Connects two neighbouring AA cells, plus to minus, at one end of a toy's battery bay. Datum: middle of the contact's lower edge on its back face; x across, y up, z toward the cells, millimetres.
- Cell axes at x ±7.3, y 7.2.
- Plus pole at x 7.3: 5.1 across, its tip at z 1.05. With a short cell it can move 1.55 further away, and contact must hold.
- Minus pole at x -7.3: touched by a bought conical steel spring, 8.2 across at its base, which is joined to the contact and presses with 5.5 to 7.5 N.
- The bay has a slot, open below, 25.1 wide and 0.6 across at its mouth, 24.8 and 0.3 at its end, which lies at y 12.7. The contact goes in by hand and must stay there.
- Carries 0.7 A, at times 2.2 A.
- One a car, 100,000 a year.

One strip can be both conductor and spring, so the contact is stamped from 0.15 mm spring steel. Bare stainless conducts poorly, and it is plated with copper and nickel after the spring is welded on.

The plate is 24.8 mm wide and 12.6 high, and slides into the slot with its corners cut back. A barb on each side stands 0.2 mm proud and bites about 0.1 mm into the plastic.

For the plus pole a tongue is lanced out of the plate at x 7.3. It tapers from 7 to 2.4 mm, which spreads the bending along its length. Its rounded crest touches the pole, and the tip turns back so that it can't catch a cell. The tongue is shown as the cell presses it; the die bends it 15 degrees further, so that it follows a short cell. At x -7.3 the plate stays flat, as a seat for the spring.

CAD program (FreeCAD, mm):

```python
"""Rear bridge contact."""

import math
import FreeCAD as App
import Part
from FreeCAD import Vector

CELL_PIP = 1.2
CELL_PITCH = 14.6
CONTACT_BACK = 27
CELL_STOP = 24.8  # from the bay's middle to the ribs at both ends of each cell, which take its knocks
CELL_PLUS = CELL_STOP + CELL_PIP - 0.05  # its spring holds each cell against the rib at its plus end
CONTACT_T, CONTACT_W, CONTACT_H, CONTACT_R = 0.15, 10.4, 12.6, 1
TONGUE_W, TONGUE_NARROW, TONGUE_GAP, TONGUE_ROOT = 7, 2.4, 0.6, 1.2  # the tapered tongue at each plus pole
TONGUE_RISE, TONGUE_BACK, TONGUE_TIP = 7, 30, 0.8


def prism(corners, way):
    return Part.Face(Part.makePolygon(corners + corners[:1])).extrude(way)


TONGUE_L = (CONTACT_BACK - CELL_PLUS - CONTACT_T - (2 * CONTACT_R + CONTACT_T) * (1 - math.cos(math.radians(TONGUE_RISE)))) / math.sin(math.radians(TONGUE_RISE))
TONGUE_BENDS = [math.radians(a) * (CONTACT_R + 0.5 * CONTACT_T) for a in (TONGUE_RISE, TONGUE_BACK)]
TONGUE_END = TONGUE_ROOT + TONGUE_BENDS[0] + TONGUE_L + TONGUE_BENDS[1] + TONGUE_TIP  # in the flat
BARB = [(-0.1, 2), (0.1, 2), (-0.1, 4)]  # out from the slot's side, and up


def contact_outline(wide):
    right = [(wide / 2 - 0.1, 0), *((wide / 2 + x, y) for x, y in BARB), (wide / 2 - 0.15, CONTACT_H - 0.6), (wide / 2 - 0.7, CONTACT_H)]
    return right + [(-x, y) for x, y in right[::-1]]


def tongue_outline(x, gap):
    """A tongue in the flat, or grown by a gap, its window."""
    right = [(TONGUE_W / 2 + gap, TONGUE_ROOT), (TONGUE_W / 2 + gap, TONGUE_ROOT + 0.5), (TONGUE_NARROW / 2 + gap, TONGUE_END - 2), (TONGUE_NARROW / 2 + gap, TONGUE_END + gap)]
    return [(x + u, v) for u, v in right + [(-u, v) for u, v in right[::-1]]]


def along(angle):
    """The way a strip runs at this slope, in degrees."""
    return Vector(0, math.cos(math.radians(angle)), math.sin(math.radians(angle)))


def tongue_strip(x):
    """The bent tongue at its full width, before its taper."""
    root = Vector(x - TONGUE_W / 2, TONGUE_ROOT, CONTACT_T + CONTACT_R)  # the middles of its two bends
    crest = root + along(TONGUE_RISE - 90) * (2 * CONTACT_R + CONTACT_T) + along(TONGUE_RISE) * TONGUE_L
    slope = TONGUE_RISE - TONGUE_BACK
    sides, starts, ends = [], [], []
    for root_r, crest_r in ((CONTACT_R + CONTACT_T, CONTACT_R), (CONTACT_R, CONTACT_R + CONTACT_T)):  # under, over
        a, b, c = [root + along(t - 90) * root_r for t in (0, TONGUE_RISE / 2, TONGUE_RISE)]
        d, e, f = [crest + along(t + 90) * crest_r for t in (TONGUE_RISE, TONGUE_RISE - TONGUE_BACK / 2, slope)]
        tip = f + along(slope) * TONGUE_TIP
        sides.append([Part.Arc(a, b, c).toShape(), Part.makeLine(c, d), Part.Arc(d, e, f).toShape(), Part.makeLine(f, tip)])
        starts.append(a)
        ends.append(tip)
    under, over = sides
    outline = Part.Wire(under + [Part.makeLine(*ends)] + over[::-1] + [Part.makeLine(*starts)])
    return Part.Face(outline).extrude(Vector(TONGUE_W, 0, 0))


wide = CELL_PITCH + CONTACT_W
tongues = (CELL_PITCH / 2,)

plate = prism([Vector(u, v, 0) for u, v in contact_outline(wide)], Vector(0, 0, CONTACT_T))
for x in tongues:
    plate = plate.cut(prism([Vector(u, v, -1) for u, v in tongue_outline(x, TONGUE_GAP)], Vector(0, 0, 4)))
for x in tongues:
    tongue = tongue_strip(x).common(prism([Vector(u, v, -1) for u, v in tongue_outline(x, 0)], Vector(0, 0, 4)))
    plate = plate.fuse(tongue).removeSplitter()

result = plate
Part.show(result)
```
